A film reel with a 76 mm core is dropped from above onto an upright spindle, and this piece, 400 a year, tops the spindle, centres the core and turns with it round a fixed 25 mm post. It plugs into a tube 65 mm outside, bored to 60 mm for a depth of 21 mm, and is held by an M4 screw 10 mm below the tube's end. The post ends 35 mm above the tube, under a fixed washer 40 mm across; from there a spring 32 mm wide and 21 mm long presses with 72 N on a bronze washer of 36 x 2 mm, which must rub on this piece to keep the film from running loose.

It rubs on post and bronze without grease, so I turn it from acetal rod. The 25.3 mm bore runs on the post, and a 59.9 mm spigot, 20 mm long, fills the tube's seat and takes the M4 thread.

Outside, the cone widens from the tube's 65 mm to 74 mm, which leaves the core 2 mm of play. Its upper 12 mm taper to 58 mm, so a reel lowered by hand finds its way.

A well of 37 mm, 22 mm deep, takes spring and bronze washer. Its floor is the rubbing face: 72 N on 515 mm² is 0.14 MPa, which is light for acetal. The top ends 1 mm below the fixed washer, so only the spring presses on the cone.

The part in FreeCAD (millimetres):

```python
"""Upper cone."""

import FreeCAD as App
import Part
from FreeCAD import Vector

SPINDLE_POST = 25
SPINDLE_TUBE = 65
SPINDLE_SEAT = 60
SPINDLE_TOP = 566
CONE_D, CONE_SPIGOT_L, DRAG_T, SPINDLE_SPAN = 74, 20, 2, (112, 532)  # the cones centre a 76 mm film core
DRAG_SPRING = dict(wire=2.5, outer=32, active_coils=3, free_length=35, fitted_length=21, ends="closed")  # its 72 N on two bronze washers hold the film back with 10 N, however empty the reel
DRAG_SEAT, DRAG_WELL = SPINDLE_TOP + 1 - DRAG_SPRING["fitted_length"], 37


def cone_section(*crown):
    """Half a reel cone: its spigot lies in the tube below z = 0, and crown runs from the rim in to the bore."""
    bore, spigot, top = SPINDLE_POST / 2 + 0.15, SPINDLE_SEAT / 2 - 0.05, crown[-1][1]
    corners = [
        (bore, -CONE_SPIGOT_L + 1),
        (bore + 1, -CONE_SPIGOT_L),
        (spigot - 1, -CONE_SPIGOT_L),
        (spigot, 2 - CONE_SPIGOT_L),
        (spigot, 0),
        (SPINDLE_TUBE / 2, 0),
        (CONE_D / 2, 10),
        *crown,
        (bore + 1, top),
        (bore, top - 1),
    ]
    points = [Vector(x, 0, z) for x, z in corners]
    return Part.Face(Part.makePolygon(points + points[:1]))


def cone_thread():
    return Part.makeCylinder(4 / 2, SPINDLE_SEAT, Vector(0, 0, -CONE_SPIGOT_L / 2), Vector(1, 0, 0))  # for the screw that keeps the cone in the tube


def make_upper_cone():
    end = SPINDLE_TOP - SPINDLE_SPAN[1]
    section = cone_section((CONE_D / 2, end - 12), (CONE_D / 2 - 8, end))
    part = section.revolve(Vector(0, 0, 0), Vector(0, 0, 1), 360)
    well_floor = DRAG_SEAT - DRAG_T - SPINDLE_SPAN[1]
    part = part.cut(Part.makeCylinder(DRAG_WELL / 2, end - well_floor, Vector(0, 0, well_floor)))
    part = part.cut(cone_thread())
    return part.removeSplitter()


result = make_upper_cone()
Part.show(result)
```
